Job: guide the rear end of a 0.81 mm hardened shaft at 2,400 rpm and centre it in the stator. Radial load is 0.06 N; a knock adds 1.2 N of thrust toward the rear. There is no oiling, and the steel round it reaches 80 °C.

Heights start at the motor's rear face; angles are seen from inside the motor.

- 0 to 0.2 mm: a steel cover with a 4.2 mm hole and two notches, 0.8 mm wide, out to 2.8 mm at 0° and 180°. It is welded on after the bearing is in.
- 0.2 to 0.45 mm: the can's floor. Five claw roots, 1.2 mm wide, lie at 45° + 72° steps; the gaps between them are open to 2.55 mm radius, and those at 9° and 153° also have a round seat, 0.8 mm across, that reaches 2.8 mm.
- The claws bend inward and stand straight from 0.6 mm up, with faces 1.8 mm from the axis. The shaft must centre on this bore.
- 0.775 mm: a washer on the rotor, which may come down to the bearing.
- The shaft goes right through and ends 0.15 mm outside the rear face, where an anvil backs it while the pinion is pressed on.

Yearly quantity: 1,000,000.

With 0.06 N on it, this bearing can be plastic. Acetal runs dry on hard steel, and one moulding gives bore, pilot and fixing together. A core pin forms the bore at 0.84 mm, which gives the shaft 0.03 mm of play.

I avoid a press fit, which would close so small a bore. The disc is 4.16 mm across in the 4.2 mm hole, and two keys, 0.76 mm wide, stop it turning. Three lugs, 0.25 mm thick, fill gaps between the claw roots out to 2.5 mm. They bear on the cover when the rotor pushes back, while the keys stop the bearing from going in. The key at 180° does most of this, on a claw root; the other lies over a gap and catches only part of its rim.

Centring comes from a 3.58 mm pilot that goes 0.5 mm into the stator, with 0.01 mm a side. Only 0.05 mm of its full diameter, from 0.6 to 0.65 mm, lies along the straight claws; that centres the bearing, while lugs and keys hold it square. Its root widens by 0.2 mm under the bends of the claws. The top is at 0.7 mm, which leaves the washer 0.075 mm.

Three dimples in the rear face, 0.06 mm deep, each hold a pin gate, so no gate mark lies in a fit. Both ends of the bore are countersunk.

The part in CadQuery (millimetres):

```python
"""Rear bearing. Flush in the rear plate, and captive without a press: three lugs bear on the plate, and the keys on the can's floor."""

from math import radians, sin
import cadquery as cq

CLAWS = 5
CLAW_PITCH = 360 / CLAWS
STEP = CLAW_PITCH / 4  # 18 degrees: one full step of the motor
CLAW_ROOT_W = 1.2
CAN_CLAW_AT = STEP / 2 + CLAW_PITCH / 2
CAN_T = 0.25
REAR_T = 0.2
REAR_HOLE_D, REAR_NOTCH_W = 4.2, 0.8  # two notches key the plate on the bearing
BEARING_BORE, BORE_LEAD_IN = 0.84, 0.12
PILOT_D, PILOT_H = 3.58, 0.5  # the bearing centres itself between the claws
BEARING_H, PILOT_ROOT = REAR_T + PILOT_H, 0.2  # the root of the rear pilot lies under the bends of the claws
BEARING_PLAY = 0.04  # in the rear plate, and round keys and lugs: nothing squeezes its bore
KEY_R, BORE_MOUTH = 2.3, 0.08  # centre of a key's round end; the countersink round the shaft's end
DIMPLES, DIMPLE_D, DIMPLE_R, DIMPLE_DEEP, DIMPLE_AT = 3, 1.1, 1.35, 0.06, 70  # in the rear face; a pin gate lies in each, clear of every fit
LUG_R, LUG_GAPS = 2.5, (1, 3, 4)  # three lugs fill gaps between the can's claws
LEAD_IN = 0.05

key_w = REAR_NOTCH_W - BEARING_PLAY
keys = cq.Workplane("XY").slot2D(2 * KEY_R + key_w, key_w).extrude(REAR_T)

pilot = (
    cq.Workplane("XZ")
    .polyline([
        (0, REAR_T),
        (PILOT_D / 2 + PILOT_ROOT, REAR_T),
        (PILOT_D / 2, REAR_T + PILOT_ROOT),
        (PILOT_D / 2, BEARING_H - LEAD_IN),
        (PILOT_D / 2 - LEAD_IN, BEARING_H),
        (0, BEARING_H),
    ])
    .close()
    .revolve(360, (0, 0), (0, 1))
)

bearing = (
    cq.Workplane("XY")
    .circle((REAR_HOLE_D - BEARING_PLAY) / 2)
    .extrude(REAR_T)
    .union(keys)
    .union(pilot)
)

# one lug on +x, its sides parallel to the claws beside it
half_gap = CLAW_PITCH / 2
lug = (
    cq.Workplane("XY", origin=(0, 0, REAR_T))
    .moveTo((CLAW_ROOT_W + BEARING_PLAY) / 2 / sin(radians(half_gap)), 0)
    .polarLine(2 * LUG_R, -half_gap)
    .vLine(4 * LUG_R * sin(radians(half_gap)))
    .close()
    .extrude(CAN_T)
    .intersect(cq.Workplane("XY").circle(LUG_R).extrude(BEARING_H))
)
for gap in LUG_GAPS:
    middle = CAN_CLAW_AT + (gap - 0.5) * CLAW_PITCH
    bearing = bearing.union(lug.rotate((0, 0, 0), (0, 0, 1), middle))

dimples = (
    cq.Workplane("XY")
    .polarArray(DIMPLE_R, DIMPLE_AT, 360, DIMPLES)
    .circle(DIMPLE_D / 2)
    .extrude(DIMPLE_DEEP)
)

result = (
    bearing
    .faces(">Z").workplane(origin=(0, 0, BEARING_H))
    .cskHole(BEARING_BORE, BEARING_BORE + 2 * BORE_LEAD_IN, 90)
    .faces("<Z").workplane(origin=(0, 0, 0))
    .cskHole(BEARING_BORE, BEARING_BORE + 2 * BORE_MOUTH, 90)
    .cut(dimples)
)
```
